An encoder rides on a motor shaft in its own bearings, and something must stop its housing from turning while letting it follow the shaft. The shaft may run out by 0.05 mm and grow by about 0.1 mm along its axis; the load back on the small bearings should stay near 10 N. Measure heights from two pads on the motor, which stand 3.5 mm above the floor between them and have M2.5 threads at (±30, 0). The encoder housing's underside is at 0.3, with M2.5 threads at (0, ±16.5). The housing is 40 mm across up to 9, with a 0.5 mm chamfer round its lower edge, then 50 across. All of this sits in a round bore of 66 mm, at about 95 °C. The motor line uses 40,000 a year.

The coupling must be soft in three directions and stiff in one, round the axis. Thin legs standing on edge to the twist do that without joints that could wear or have play.

I blank it from hard 301 strip, 0.3 mm thick, and form four legs, each 9 mm wide, in the same tool. Two stand outside a flat ring and screw to the pads; two stand inside it and screw under the housing. Each pair bends sideways in one direction, and the ring flexes along the axis. Round the axis, the legs are loaded across their 9 mm width.

I estimate 160 N/mm sideways, so 0.05 mm of run-out gives 8 N; this is to be tested. The ring is 4 mm wide, stands 4.5 mm high and clears the housing by 0.5 mm at its closest. The outer feet end at 32.7 mm radius, just inside the bore. Bends have a 1.2 mm inside radius, four times the thickness, so the hard strip does not crack.

The part in FreeCAD (millimetres):

```python
"""Spring plate. The encoder's coupling. Each pair of legs gives sideways one way (160 N/mm) and the ring gives along the axis; round the axis the legs stand on edge."""

import FreeCAD as App
import Part
from FreeCAD import Vector
from math import copysign

SPRING_T = 0.3
SPRING_H = 4.5
SPRING_BEND = 1.2
SPRING_TAB_W = 9
SPRING_RING, SPRING_RING_W, SPRING_CORNER = (49, 53), 4, 18
SPRING_OUTER_R, SPRING_INNER_R, SPRING_OUTER_LEG, SPRING_INNER_LEG, SPRING_TOE, SPRING_TOE_R = 30, 16.5, 26, 21, 2.7, 3
CLEAR = {2.5: 2.9, 3: 3.4, 4: 4.5}


def rounded(shape, radius, centres):
    """The shape with a fillet on the edges that have their middles at these points."""
    edges = [e for e in shape.Edges
             if any(e.CenterOfMass.distanceToPoint(Vector(*c)) < 1e-3 for c in centres)]
    return shape.makeFillet(radius, edges)


SPRING_LEGS = [*[(angle, SPRING_RING[0] / 2, SPRING_OUTER_LEG, SPRING_OUTER_R) for angle in (0, 180)],
               *[(angle, SPRING_RING[1] / 2 - SPRING_RING_W, SPRING_INNER_LEG, SPRING_INNER_R) for angle in (90, 270)]]


def rounded_plate(width, length, corner, z):
    x, y = width / 2, length / 2
    box = Part.makeBox(width, length, SPRING_T, Vector(-x, -y, z))
    return rounded(box, corner, [(i * x, j * y, z + SPRING_T / 2) for i in (-1, 1) for j in (-1, 1)])


def spring_ring(z):
    width, length = SPRING_RING
    outside = rounded_plate(width, length, SPRING_CORNER, z)
    inside = rounded_plate(width - 2 * SPRING_RING_W, length - 2 * SPRING_RING_W, SPRING_CORNER - SPRING_RING_W, z)
    return outside.cut(inside)


def spring_leg(edge, leg, screw):
    """A leg, from the ring's edge down to a foot with a screw hole."""
    way = copysign(1, screw - edge)
    toe = screw + way * SPRING_TOE
    near, far = leg - way * SPRING_T / 2, leg + way * SPRING_T / 2
    section = [(edge, SPRING_H), (far, SPRING_H), (far, SPRING_T), (toe, SPRING_T),
               (toe, 0), (near, 0), (near, SPRING_H - SPRING_T), (edge, SPRING_H - SPRING_T)]
    points = [Vector(x, -SPRING_TAB_W / 2, z) for x, z in section]
    strip = Part.Face(Part.makePolygon(points + points[:1])).extrude(Vector(0, SPRING_TAB_W, 0))

    # the inside of the bends first, so that the strip never gets cut through
    strip = rounded(strip, SPRING_BEND, [(far, 0, SPRING_T), (near, 0, SPRING_H - SPRING_T)])
    strip = rounded(strip, SPRING_BEND + SPRING_T, [(far, 0, SPRING_H), (near, 0, 0)])
    strip = rounded(strip, SPRING_TOE_R, [(toe, y, SPRING_T / 2) for y in (-SPRING_TAB_W / 2, SPRING_TAB_W / 2)])
    return strip.cut(Part.makeCylinder(CLEAR[2.5] / 2, SPRING_H, Vector(screw, 0, -1)))


legs = [spring_leg(*sizes).rotated(Vector(0, 0, 0), Vector(0, 0, 1), angle) for angle, *sizes in SPRING_LEGS]
plate = spring_ring(SPRING_H - SPRING_T).multiFuse(legs).removeSplitter()

result = plate
Part.show(result)
```
